A belt end lies with its teeth in a toothed plate, sunk in the side of a travelling boom. The teeth take the whole pull of 2.4 kN; what's missing is a piece that stops them climbing out. Each axis has two belt ends, so 800 a year.

From the toothed face outward: the belt's back stands 1.5 mm up, the boom's side is at 4.5 mm, and a fixed housing passes at 6.5 mm. The belt is 50 mm wide and engages over 45 mm. Six M4 threads in the toothed plate lie in two rows 60 mm apart, at 14 mm pitch, centred on the belt's engaged length. The boom's recess is 72 mm wide. It must be possible to fit the piece from the side with the belt already in place.

Since the teeth take the pull, this piece only has to hold the belt down. It is a small plate milled from 6061-T6 flat bar, 45 mm long to cover every engaged tooth and 71 mm wide to drop into the recess.

Its underside has a channel 50.5 mm wide and 1.4 mm deep. The belt's back stands 1.5 mm high, so it is squeezed by 0.1 mm when the edges seat on the toothed plate. The screws then tighten metal on metal, and the squeeze doesn't depend on who tightens them.

At 4.5 mm thick, its outside is flush with the boom's side and passes the housing with 2 mm to spare. The six M4 screws are countersunk for the same reason. Their rows lie 5 mm outside the belt's edges, so no hole cuts a cord. 3.1 mm of metal remains over the belt.

The model, in CadQuery:

```python
"""Belt clamp. It keeps the belt in the toothed plate, and carries none of its pull; y = 0 is the outer face."""

import cadquery as cq

CLEAR = {3: 3.4, 4: 4.5, 5: 5.5, 6: 6.6, 10: 11.0}
SINK_D = 9.0  # countersink for ISO 10642 M4
BOOM_W = 90.0
SIDE = BOOM_W / 2
ROLLER_Y = 82.0
BELT_PITCH = 5.0
BELT_W = 50.0
BELT_T = 3.6
TOOTH_H = 2.1
ROLLER_D = 80.0
BELT_Y = ROLLER_Y - ROLLER_D / 2  # the back of the straight runs
CLAMP_W = 71.0
CLAMP_PLAY = 0.5
GRIP_TEETH = 9
GRIP_L = GRIP_TEETH * BELT_PITCH
GRIP_Y = BELT_Y - BELT_T + TOOTH_H  # the toothed plate's face
BED_Y = BELT_Y - 0.1  # the clamp keeps the belt in the teeth with a light squeeze
GRIP_SCREWS = [(a * 14.0, b * 30.0) for a in (-1, 0, 1) for b in (-1, 1)]

channel = (
    cq.Workplane("ZX")
    .workplane(offset=GRIP_Y - SIDE)
    .rect(BELT_W + CLAMP_PLAY, GRIP_L)
    .extrude(BED_Y - GRIP_Y)
)

piece = (
    cq.Workplane("ZX")
    .rect(CLAMP_W, GRIP_L)
    .extrude(GRIP_Y - SIDE)
    .cut(channel)
    .copyWorkplane(cq.Workplane("ZX"))
    .pushPoints([(z, x) for x, z in GRIP_SCREWS])
    .cskHole(CLEAR[4], SINK_D, 90)
)

result = piece
```
